- Drives water through a ducted, flooded underwater thruster, ahead and astern. Seen from astern it turns anticlockwise for thrust ahead.
- Datum: the duct's inlet, on the axis, along the flow.
- Duct: bore 80 mm, ending at 72 mm.
- Rotor: a steel cup 35.6 mm across, from 29 to 57 mm. Its end face has two M3 threads 18 mm apart and, at right angles to them, two water holes 20 mm apart that cool the motor.
- The shaft's end stands 2.5 mm out of that face, with a clip 9 mm across.
- A fixed fairing, 39 mm across, ends at 28 mm.
- Duty: 50 N at 3,500 rpm with 0.35 N m; 0.55 N m at peak. Water leaves at about 3.6 m/s.
- Sea water with sand. 120 a year.

Thrust ahead and astern calls for blades without a preferred edge, so their sections are plain ellipses. A constant pitch of 80 mm advances 4.7 m/s at 3,500 rpm, about 30% above the water's 3.6 m/s, which leaves slip to make thrust.

Three blades reach 78 mm and leave 1 mm to the duct. Near the root each is about 23 mm long and 3.4 mm thick. A third of 50 N, acting 10.5 mm out from the hub, bends it by about 7 MPa; PA12 breaks at about 45.

The hub continues the 39 mm fairing and slips over the rotor with 0.2 mm a side, so the motor lies inside it and takes no extra length. Two M3 screws clamp its 3 mm web to the cup. Two 4 mm holes carry the cooling water on, and a pocket clears shaft and clip.

Powder printing forms the twisted blades and hollow hub without a mould.

The model, in build123d:

```python
"""Left propeller."""

import math
from build123d import *

CLEAR = {2: 2.4, 2.5: 2.9, 3: 3.4, 4: 4.5, 5: 5.5, 6: 6.6}
DUCT_D = 97
DUCT_L = 72
HUB_D = 39
CUP_D = 35.6
CUP_Z = (29, 57)
CUP_SCREW_Y = 9
SHAFT_Z = (6, 59.5)
PROP_D, PROP_PITCH, PROP_Z, PROP_BLADES = 78, 80, 43, 3
Z = Vector(0, 0, 1)
UP = (Align.CENTER, Align.CENTER, Align.MIN)
SIDES = (1, -1)


def outline(points, plane=Plane.XY):
    """A closed sketch through (u, v) or (u, v, corner radius)."""
    with BuildSketch(plane) as sketch:
        with BuildLine():
            Polyline(*[p[:2] for p in points], close=True)
        make_face()
        for u, v, radius in (p for p in points if len(p) == 3):
            fillet(sketch.vertices().sort_by_distance((u, v, 0))[0], radius)
    return sketch.sketch


def at(point, way=Z, across=None):
    """The place whose z axis points along way."""
    return Location(Plane(origin=point, z_dir=way, x_dir=across) if across else Plane(origin=point, z_dir=way))


def on(points, z):
    return [(u, v, z) for u, v in points]


def turned(points, mode=Mode.ADD):
    """Revolves an (r, z) outline about z."""
    revolve(outline(points, Plane.XZ), Axis.Z, mode=mode)


def bosses(starts, way, d, length, mode=Mode.ADD):
    with Locations(*[at(p, way) for p in starts]):
        Cylinder(d / 2, length, align=UP, mode=mode)


def holes(mouths, way, d, depth):
    bosses(mouths, way, d, depth, Mode.SUBTRACT)


CUP_HOLES = [(0, side * CUP_SCREW_Y) for side in SIDES]


def make_propeller():
    """Three blades of constant pitch on a hub that slips over the rotor cup."""
    z0, z1 = CUP_Z
    with BuildPart() as propeller:
        for radius, chord, thick in ((17, 24, 3.6), (25, 21, 3), (33, 17, 2.4), (40, 12, 1.8)):
            with BuildSketch(Plane.YZ.offset(radius)):
                with Locations((0, PROP_Z)):
                    Ellipse(chord / 2, thick / 2, rotation=math.degrees(math.atan(PROP_PITCH / (2 * math.pi * radius))))
        blade = loft(mode=Mode.PRIVATE)
        with PolarLocations(0, PROP_BLADES, 90):
            add(blade)
        turned([(0, z0), (HUB_D / 2, z0), (HUB_D / 2, z1 + 2, 14), (8, DUCT_L + 2, 4), (0, DUCT_L + 2)])
        turned([(PROP_D / 2, z0), (DUCT_D, z0), (DUCT_D, z1), (PROP_D / 2, z1)], Mode.SUBTRACT)
        holes([(0, 0, z0)], Z, CUP_D + 0.4, z1 - z0)
        holes([(0, 0, z1)], Z, 10, SHAFT_Z[1] - z1 + 0.5)  # the shaft's end and its clip
        holes(on(CUP_HOLES, z1), Z, CLEAR[3], 4)
        holes(on(CUP_HOLES, z1 + 3), Z, 6, 20)
        holes(on([(10, 0), (-10, 0)], z1), Z, 4, 20)  # cooling water
    return propeller.part


piece = make_propeller()
plane = Plane.XZ

other = mirror(piece, plane)
with BuildPart() as twin:
    add(other)

result = twin.part
```
